A spray head hangs below a drone's lower rotor on a fixed tube that passes through the spinning motor shaft, whose bore is 21 mm. With z up along the rotor axis, that shaft runs from z -58.7 down to z -127, and the tube hangs from a plate with an 18.03 mm hole, lower face at z -58 and upper face at z -46, where an M18 x 1 nut 5 mm thick fits; the spray head's split housing grips it in a 20 mm seat through its 2.5 mm top wall, from z -152 down, and a 2.8 mm rib with an 18 mm bore, centred on z -188, must stop it from sliding off. An 8 mm hose and five thin wires run inside, crop may brush the head with 30 N sideways at z -260, and 160,000 tubes are made a year in corrosive spray.

The tube must stay clear of a shaft spinning 0.5 mm away, so stiffness matters more than strength. It is turned from drawn 7075-T6 tube, 20 mm outside and 14 mm inside, and anodised against the spray. A 30 N push 202 mm below the plate bends it about 0.03 mm where it leaves the motor.

The top 20 mm is reduced to 18 mm, with 11 mm of M18 x 1 thread. The step seats against the plate and the nut pulls it tight, so the tube needs no separate flange.

Near the bottom, a groove 18 mm across and 3.15 mm wide takes the housing's rib. The head then hangs on a shoulder, not on clamping friction alone.

The 14 mm bore leaves 6 mm beside the hose for the wires. Both mouths open to 15.4 mm so that no edge cuts into them. The shaft is 158 mm long and is machined one end at a time.

CAD program (build123d, mm):

```python
"""Lance shaft."""

from build123d import *

MOUNT_TOP = 58
LANCE_RIB = -188
LANCE_D = 20
LANCE_BORE = 14
LANCE_THREAD = 18
LANCE_FROM = -38
LANCE_TO = -196
LANCE_MOUTH = 15.4  # both ends of the bore are countersunk for the hose and wires
X = Vector(1, 0, 0)
Y = Vector(0, 1, 0)


def axes(origin, z, x=None):
    z = Vector(z).normalized()
    return Plane(Vector(origin), x_dir=None if x is None else Vector(x) - z * z.dot(Vector(x)), z_dir=z).location


def side_on(y):
    """A sketch's x and y lie along x and z; it is padded toward -y."""
    return axes((0, y, 0), -Y, X)


def outline(points, radius=0):
    """A polygon with round corners; a third number is that corner's own radius."""
    with BuildSketch() as sketch:
        Polygon(*[tuple(p)[:2] for p in points], align=None)
        for p in points:
            if r := (p[2] if len(p) > 2 else radius):
                fillet(sketch.vertices().sort_by_distance((p[0], p[1], 0))[0], r)
    return sketch.face()


def spun(profile):
    """A profile of (radius, z) revolved about z."""
    return Solid.revolve(side_on(0) * outline(profile), 360, Axis.Z)


def lance_shaft_profile():
    r, thread, sink = LANCE_D / 2, LANCE_THREAD / 2, (LANCE_MOUTH - LANCE_BORE) / 2
    bore = [(LANCE_MOUTH / 2, LANCE_TO), (LANCE_BORE / 2, LANCE_TO + sink), (LANCE_BORE / 2, LANCE_FROM - sink), (LANCE_MOUTH / 2, LANCE_FROM)]
    return [*bore, (thread - 0.7, LANCE_FROM), (thread, LANCE_FROM - 0.7), (thread, -MOUNT_TOP), (r, -MOUNT_TOP), (r, LANCE_RIB + 1.6),
            (r - 1, LANCE_RIB + 1.6), (r - 1, LANCE_RIB - 1.55), (r, LANCE_RIB - 1.55), (r, LANCE_TO + 0.5), (r - 0.5, LANCE_TO)]


with BuildPart() as shaft:
    add(spun(lance_shaft_profile()))

result = shaft.part
```
